The operating console of a driverless truck is a thin plastic shell that reaches forward from the chassis. Two supports, 230 to each side of the centreline, carry it. Design one that serves on both sides.

Measure forward from the bulkhead's front face and up from the underside of the top beam.

- The beam reaches 88 forward. The bulkhead ends at its underside.
- The shell's inside rests at two points: 119 forward and 32 up, and 209 forward and 8 up. There it slopes down by 5° toward the front. M5 screws come in square to the slope and reach 9 deep.
- A panel on the bulkhead reaches up to 45 below the beam.
- Someone may lean on the front point with 300 N.
- Yearly need: 200.

Both screw points lie in one upright plane, so a single flat plate can reach them. It is laser-cut from 10 mm S235 and welded to the bulkhead and to the underside of the beam.

The root is 40 high, which stays 5 above the panel. Leaning on the front point makes 300 N × 121 mm = 36 N m at the beam's edge. There the section has 10 × 40² / 6 = 2,667 mm³, so it bears 14 MPa.

Beyond the beam the upper edge rises to two seats, 24 and 28 long, cut at the shell's 5° slope. The laser cuts both in one outline, so their step is right without fitting. Each is tapped M5 to 11 mm, deeper than the screw reaches. The lower edge rises toward the tip, where the moment fades.

The plate is flat and tapped in its middle, so one piece fits both sides.

The model, in CadQuery:

```python
"""Console arm, in the truck's coordinates: x runs forward, and the truck's height z is drawn along y.
The bulkhead's front face is at x = -30, the underside of the top beam at y = 1010."""

import math
import cadquery as cq

BODY_TOP = 1020
WALL_T = 10
BULKHEAD = -40  # rear face
FIREWALL = BULKHEAD + WALL_T
BEAM_HALF = 58
SKIN_T = 3
COVER_TOP = 1037
TOP_SLOPE = 5
SLOPE = math.radians(TOP_SLOPE)
TOP = cq.Plane(origin=(0, COVER_TOP, 0), xDir=(math.cos(SLOPE), -math.sin(SLOPE), 0), normal=(0, 0, 1))
PAD_RISE = 16
ARM_T = 10
ARM_SEATS = [(88, PAD_RISE), (180, 0)]
PITCH = {3: 0.5, 4: 0.7, 5: 0.8, 6: 1, 8: 1.25, 10: 1.5, 12: 1.75, 16: 2}


def tapped(plane, d, depth):
    """A blind thread along the plane's -y, drilled three pitches deeper.
    The hole ends in the point of a 118 degree drill."""
    pitch = PITCH[d]
    drill = round((d - pitch) * 10) / 10
    bottom = depth + 3 * pitch
    point = drill / 2 / math.tan(math.radians(59))
    return (
        cq.Workplane(plane)
        .polyline([(0, 1), (d / 2, 1), (d / 2, -depth), (drill / 2, -depth), (drill / 2, -bottom), (0, -bottom - point)])
        .close()
        .revolve(360, (0, 0, 0), (0, 1, 0))
    )


def seat(x, rise):
    """A point (x, z) under the console's sloping top."""
    return TOP.toWorldCoords((x, rise - SKIN_T, 0)).toTuple()[:2]


(rear, high), (front, low) = ARM_SEATS
arm = (
    cq.Workplane("XY")
    .polyline([
        (FIREWALL, 970), (120, 970), seat(front + 14, low - 26), seat(front + 14, low), seat(front - 14, low),
        seat(rear + 24, -4), seat(rear + 12, high), seat(rear - 12, high),
        (BEAM_HALF + 10, BODY_TOP - WALL_T), (FIREWALL, BODY_TOP - WALL_T),
    ])
    .close()
    .extrude(ARM_T)
)
for x, rise in ARM_SEATS:
    plane = cq.Plane(origin=(*seat(x, rise), ARM_T / 2), xDir=TOP.xDir, normal=TOP.zDir)
    arm = arm.cut(tapped(plane, 5, 11))

result = arm
```
